We need the plate that carries the chuck's gearmotor under a grinder's deck. Origin is the chuck's axis; x points away from the motor.

It hangs on three 20 mm pillars with M6 threads at (−78, 128), (−78, −128) and (75, 0). The reducer hangs below at x = −109.9: 60 mm square flange, 50 mm pilot, four M5 on a 70 mm circle, shaft upward. The belt runs 20 mm above the plate and pulls with up to 524 N. It is endless, so the motor must shift 5 mm either way to tighten it.

A rotary union, 26 mm across, hangs through the plate on the axis and must not touch it. Its fork, 6 mm below, needs a 5 mm pin at (0, 26) to stop it turning. An earth wire with an M5 terminal ends here. The drive weighs about 2.3 kg. Sixty a year, in a damp place.

The simplest way to tighten the belt is to move the whole plate, so all three pillar holes are slots, 6.6 mm wide with 10 mm of travel. The opening for the union is a slot too, 30 mm wide, and stays 2 mm clear at both ends of the travel.

The plate is 6 mm S235, laser-cut and zinc-plated. The belt pulls about 23 mm above its mid-plane, which bends it with 12 N m. Across the union's slot, where 149 mm of width remains beside the pin's hole, that is at most about 13 MPa.

The outline is a polygon that keeps 16 mm beyond pillar centres and reducer flange, with 10 mm corner radii. The reducer centres in a 50.3 mm hole and is held through four 5.5 mm holes. The pin's hole is drilled for a press fit, and an M5 thread takes the earth screw.

The model, in OpenSCAD:

```openscad
// Motor plate.
// The chuck's axis is its origin; to tighten the belt it slides, with the drive, under the pillars' screws.

$fn = 96;

// clearance holes
CLEAR_5 = 5.5;
CLEAR_6 = 6.6;
BELT_CENTRES = 109.9;
MOTOR_SQUARE = 60;
MOTOR_PILOT = 50;
MOTOR_PCD = 70;
DRIVE_PILLARS = [[-78, 128], [-78, -128], [75, 0]];  // from the chuck's axis
MOTOR_PLATE_T = 6;
MOTOR_PLATE_EDGE = 16;
BELT_TAKE_UP = 10;
UNION_HOLE = 30;
UNION_PIN = [0, 26];
EARTH_SCREW = [-50, -75];
CROSS_PIN_D = 5;

module ring_of(pcd, start = 0, count = 4) {
    for (k = [0 : count - 1])
        rotate(start + k * 360 / count)
            translate([pcd / 2, 0])
                children();
}

module slot(centres, d) {
    hull()
        for (x = [-centres / 2, centres / 2])
            translate([x, 0])
                circle(d = d);
}

module outline() {
    reach = BELT_CENTRES + MOTOR_SQUARE / 2 + MOTOR_PLATE_EDGE;
    x0 = DRIVE_PILLARS[0][0];
    y0 = DRIVE_PILLARS[0][1];
    x1 = DRIVE_PILLARS[2][0];
    e = MOTOR_PLATE_EDGE;
    w = MOTOR_SQUARE / 2 + MOTOR_PLATE_EDGE;
    offset(r = 10)
        offset(delta = -10)
            polygon([
                [x1 + e, -e], [x1 + e, e],
                [x0 + e, y0 + e], [x0 - e, y0 + e],
                [-reach, w], [-reach, -w],
                [x0 - e, -y0 - e], [x0 + e, -y0 - e]
            ]);
}

module motor_plate() {
    linear_extrude(MOTOR_PLATE_T)
        difference() {
            outline();
            slot(BELT_TAKE_UP, UNION_HOLE);
            for (p = DRIVE_PILLARS)
                translate(p)
                    slot(BELT_TAKE_UP, CLEAR_6);
            translate(UNION_PIN)
                circle(d = CROSS_PIN_D);
            translate(EARTH_SCREW)
                circle(d = 5);
            translate([-BELT_CENTRES, 0]) {
                circle(d = MOTOR_PILOT + 0.3);
                ring_of(MOTOR_PCD, 45)
                    circle(d = CLEAR_5);
            }
        }
}

motor_plate();
```
